In the damper of a prosthetic knee, a ring round the piston rod floats between oil and a spring, and makes room for the rod as it enters. Datum: the ring's oil-side face; mm.

- Bore 28; rod 8, sliding through.
- Oil below at 7 to 24 bar. At the upper stop it can see 205 bar.
- Die spring above: 24.5 outside, 13 inside, 410 to 1,360 N.
- Travel 8 in all. The upper stop is a rim 25.5 to 28.4 across; it meets the spring-side face, which must lie 6.5 above the datum.
- Seals: O-ring 24.5 × 2 with a 1 mm back-up ring on the dry side; rod U-cup 8 × 12 × 3.
- It must not tip on the rod.
- -10 to 50 °C outside, oil to 95 °C. 300 a year.

Everything here is round, so it is turned from 7075-T6 bar.

The flange is 27.9 mm across and the bore 8.1 mm, 0.05 mm clear on each side. The outer groove, 3.5 mm wide on a 24.7 mm root, takes O-ring and back-up ring together. The inner one, 3.5 mm wide and 12 mm across, takes the U-cup.

The worst case is 205 bar with the ring against its stop: 20.5 × 565 mm² = 11.6 kN. It passes through the 2 mm land over the outer groove, as 11.6 kN / (π × 24.7 × 2) = 75 MPa of shear, which 7075 carries easily.

A 12 mm hub rises 5.5 mm above the flange. It lengthens the guide on the rod to 12 mm against tipping, and centres the spring with 0.5 mm of play on each side.

The model, in FreeCAD:

```python
"""Accumulator piston."""

import FreeCAD as App
import Part
from FreeCAD import Vector

LEAD_IN = 0.5
BREAK = 0.3
ACCUMULATOR_BORE = 28
ROD_D = 8
PISTON_PLAY = 0.1
RING_T = 6.5
RING_HUB_D = 12
RING_L = 12
RING_GROOVE = (24.7, 2.75, 3.5)
ROD_GROOVE = (12, 3.25, 3.5)


def half_section(points):
    """The (radius, z) section of a turned piece."""
    corners = [Vector(r, 0, z) for r, z in points]
    return Part.Face(Part.makePolygon([*corners, corners[0]]))


def ring(d, bore, z, width):
    """A plain ring about the z axis, with its middle at z."""
    base = Vector(0, 0, z - width / 2)
    return Part.makeCylinder(d / 2, width, base).cut(Part.makeCylinder(bore / 2, width, base))


def barrel(d, length, edge=LEAD_IN):
    """The outside of a plain round piece, from z = 0."""
    return [(d / 2 - edge, 0), (d / 2, edge), (d / 2, length - edge), (d / 2 - edge, length)]


RING_D, RING_BORE = ACCUMULATOR_BORE - PISTON_PLAY, ROD_D + PISTON_PLAY
RING_OUTSIDE = [*barrel(RING_D, RING_T, BREAK), (RING_HUB_D / 2, RING_T), *barrel(RING_HUB_D, RING_L)[2:]]

p = half_section([(RING_BORE / 2, 0), *RING_OUTSIDE, (RING_BORE / 2, RING_L)]).revolve(Vector(0, 0, 0), Vector(0, 0, 1), 360)
p = p.cut(ring(RING_D, *RING_GROOVE))
p = p.cut(ring(ROD_GROOVE[0], RING_BORE, *ROD_GROOVE[1:]))

result = p
Part.show(result)
```
